This small part sits in a horizontal bore of a gas tap and lifts the safety seal when the knob is pressed.

Datum: the axis of the vertical push pin, measured along the bore towards the seal. The bore is 6 mm. Its full diameter runs from the seal's seat, at 9.0 mm, to 0.4 mm; a drill point 1.8 mm deep closes it beyond that. The seal's flat face lies on the seat when shut.

The push pin has a 90° point with a 0.4 mm flat tip. It must touch your part when its tip is 1.2 mm above the bore's axis, then drive it 1.5 mm towards the seal in the next 1.5 mm. The push can reach 100 N.

Your part must never hold the seal open, and it may turn freely. All the burner's gas passes along it; the largest jet is 1.65 mm², so leave at least four times that. Life: 20,000 presses; 160,000 pieces a year.

Equal travel down and along calls for 45° faces, so the nose is a 90° cone to match the push pin. The tip reaches 0.8 mm past the push pin's axis, which sets the first contact, and the tail ends at the seat: 9.8 mm in all. About 0.5 mm of end play remains before the nose meets the drill point, so the seal can always shut.

Gas needs a way past. Four flats, 4.4 mm apart, leave gaps 0.8 mm wide and about 9 mm² in total, over five times the largest jet. The corners between them, on a 5.8 mm circle, guide the pin in its bore.

Since the pin may turn, the push pin must never land on a flat. The flats cut the cone only beyond 2.2 mm radius, while the push pin's tip meets it at 1.7 mm or less, even with the play taken up.

The pin is cold-headed from 16MnCr5, with its nose case-hardened against wear, then nickel-plated.

CAD program (FreeCAD, mm):

```python
"""Transfer pin. A hard 90 degree nose that the push pin drives aside; gas passes along its four flats.

The pin lies along Z. Z = 0 is the push pin's axis, and the seal is towards -Z, so the brief's distances are negative here.
"""

import FreeCAD as App
import Part
from FreeCAD import Vector

NOSE_X = 1
SEAT_X = -9
POINT_R = 0.2
NOSE_R = 2.9
NOSE_AF = 4.4

TRANSFER_PIN = [(0, SEAT_X), (NOSE_R - 0.5, SEAT_X), (NOSE_R, SEAT_X + 0.5), (NOSE_R, NOSE_X - NOSE_R), (POINT_R, NOSE_X - POINT_R), (0, NOSE_X - POINT_R)]

profile = Part.makePolygon([Vector(r, 0, z) for r, z in TRANSFER_PIN + TRANSFER_PIN[:1]])
turned = Part.Face(profile).revolve(Vector(0, 0, 0), Vector(0, 0, 1), 360)
flats = Part.makeBox(NOSE_AF, NOSE_AF, -3 * SEAT_X, Vector(-NOSE_AF / 2, -NOSE_AF / 2, 1.5 * SEAT_X))
pin = turned.common(flats)

result = pin
Part.show(result)
```
